Each drive wheel of our delivery robot moves up and down on two upright posts. This is the post.

Height is measured from the top of the steel base. The aluminium deck's underside is at 167.7 mm. Base and deck are 4.76 and 6.35 mm thick, and each has a reamed 10 mm hole on the post's axis, open from outside. Base and deck must be clamped to the post.

Two ball bushes for a 12 mm shaft run on it, 38 mm apart, centred 35 and 73 mm up at rest, and travel 15 mm each way. They press in opposite directions with 259 N each at rest and about 460 N at peak torque. Dust and some floor-washing water get in. At four a robot we need 1,200 a year.

Balls would groove soft steel, so the post is cut from bought 12 mm hardened and ground shaft. Only its ends are machined, and the running surface stays as delivered. It has no rust protection, so it must be kept oiled.

The body is 167.7 mm long, which sets the distance from base to deck. Each end is turned to a 9.98 mm spigot, 4 mm long, for the reamed hole. The spigot is shorter than either plate is thick, so an M6 screw in the end clamps the plate against the shoulder and does not bottom on the spigot. It must be a flanged screw, 13.6 mm across: a plain M6 cap head is 10 mm and would drop into the hole. The threads are 15 mm deep.

Bending is mild. With 460 N at the bushes and the wheel at full droop, the end reaction is 460 × 38 / 167.7 = 104 N. At the upper bush, 104 × 110 / 170 gives 67 MPa.

The shoulders carry only a 0.3 mm chamfer, to keep their narrow seat. The spigots have 0.5 mm, to find their holes.

The seat runs from 10 to 11.4 mm across, which is 23.5 mm². The usual 10 N m on an M6 screw pulls about 8.3 kN and would press it with 350 MPa, enough to dent the deck (6061-T6, yield 276 MPa) and the mild steel base (235 MPa). Tighten the screws to 4 N m: 3.3 kN gives 142 MPa, and with a friction of 0.1 still grips with 330 N, against the 104 N across the post's ends.

The model, in CadQuery:

```python
"""Guide post."""

import cadquery as cq

PLATE_3_16 = 4.76
BODY_FOOT = 200
BASE_T = PLATE_3_16
PAN_FOOT = 28.5
PAN_TOP = PAN_FOOT + BASE_T
DECK_Z = BODY_FOOT + 1
POST_D = 12
SPIGOT_D = 9.98
SPIGOT_L = 4
POST_CHAMFER = 0.3
POST_TAP = 15

length = DECK_Z - PAN_TOP
post = (
    cq.Workplane("XY")
    .circle(POST_D / 2)
    .extrude(length)
    .edges("%CIRCLE")
    .chamfer(POST_CHAMFER)
    .faces(">Z")
    .workplane()
    .circle(SPIGOT_D / 2)
    .extrude(SPIGOT_L)
    .faces("<Z")
    .workplane()
    .circle(SPIGOT_D / 2)
    .extrude(SPIGOT_L)
    .faces("<Z or >Z")
    .edges()
    .chamfer(0.5)
    .faces(">Z")
    .workplane()
    .hole(6, POST_TAP)
    .faces("<Z")
    .workplane()
    .hole(6, POST_TAP)
)

result = post
```
